The spinning rotor of our centrifuge pumps air out through the floor of its bowl. Three ducts lead this air, and any liquid that comes with it, past the electrics to the space under the machine.

Each duct passes two steel sheets with 20 mm holes on one axis. Taking the underside of the base as zero, the base is 2 mm thick and the bowl's floor lies from 22 to 23.5 mm. The bench is 16 mm below zero. The duct is fitted by hand from above, with the bowl in place.

The bowl must keep the first 50 mL or so of a spill, which stands 3 mm deep on its floor. The edge of a motor cover passes 13 mm from the duct's axis. On the other side, from 2 mm beyond the axis, the floor starts to curve up on a 98.5 mm radius.

The duct meets blood, water and 70% ethanol, but carries no load. Quantity: 6,000 a year.

Liquid must not get between duct and bowl, and the duct has to go in by hand. A moulded EPDM tube can do both: it is soft enough to snap in, and stands water and ethanol.

A flange 24 mm across lies on the bowl's floor, 1 mm clear of the motor cover. It stands 3 mm high, so liquid runs out only above that depth. On its outer side the floor rises by up to 0.5 mm, which the soft flange follows.

Just under the floor the tube swells to 21.2 mm. This bead squeezes through the 20 mm hole and then holds the duct down against the flange. Below it the tube is 20 mm across and fills the hole in the base.

The neck, between bead and flange, seals the duct in the bowl. It is 1.5 mm high, as thick as the floor. At 20 mm across it would be just the size of the hole, so nothing would be squeezed and a spill could seep through to the electrics. The neck is therefore 20.6 mm across, which squeezes it by 0.3 mm all round.

The lower end narrows to 18.4 mm, to find the second hole unseen. It ends 2 mm below the base, so drops fall clear of the sheet, and 14 mm above the bench, so the air gets away. Just above this end the wall is 2 mm. The bore opens from 16 mm at the bottom to 16.6 mm at the top, so the wall thins to 1.8 mm below the bead.

CAD program (FreeCAD, mm):

```python
"""Air duct. It leads the air that the rotor pumps, and a spill that rises over its flange, from the bowl's floor straight out under the base.

Here z = 0 is the bench, 16 mm below the brief's zero, the underside of the base."""

import FreeCAD as App
import Part
from FreeCAD import Vector

SKIRT_Z = 15
BASE_Z = 16
SHEET_T = 2
FLOOR_Z = BASE_Z + SHEET_T
SPACER_H = 20
BOWL_Z = FLOOR_Z + SPACER_H
BOWL_T = 1.5
DUCT_D = 20
DUCT_WALL = 2
SQUEEZE = 0.3  # of the neck, all round, so that it seals in the bowl's hole


def turned(*points):
    """A solid of revolution about z, from its (r, z) outline."""
    outline = Part.makePolygon([Vector(x, 0, z) for x, z in points + points[:1]])
    return Part.Face(outline).revolve(Vector(0, 0, 0), Vector(0, 0, 1), 360)


r, bore, floor = DUCT_D / 2, DUCT_D / 2 - DUCT_WALL, BOWL_Z + BOWL_T

result = turned((bore, SKIRT_Z - 1), (r - 0.8, SKIRT_Z - 1), (r, BASE_Z), (r, BOWL_Z - 3), (r + 0.6, BOWL_Z - 0.6), (r + SQUEEZE, BOWL_Z), (r + SQUEEZE, floor), (r + 2, floor), (r + 1.9, floor + 3), (bore + 0.3, floor + 3))
Part.show(result)
```
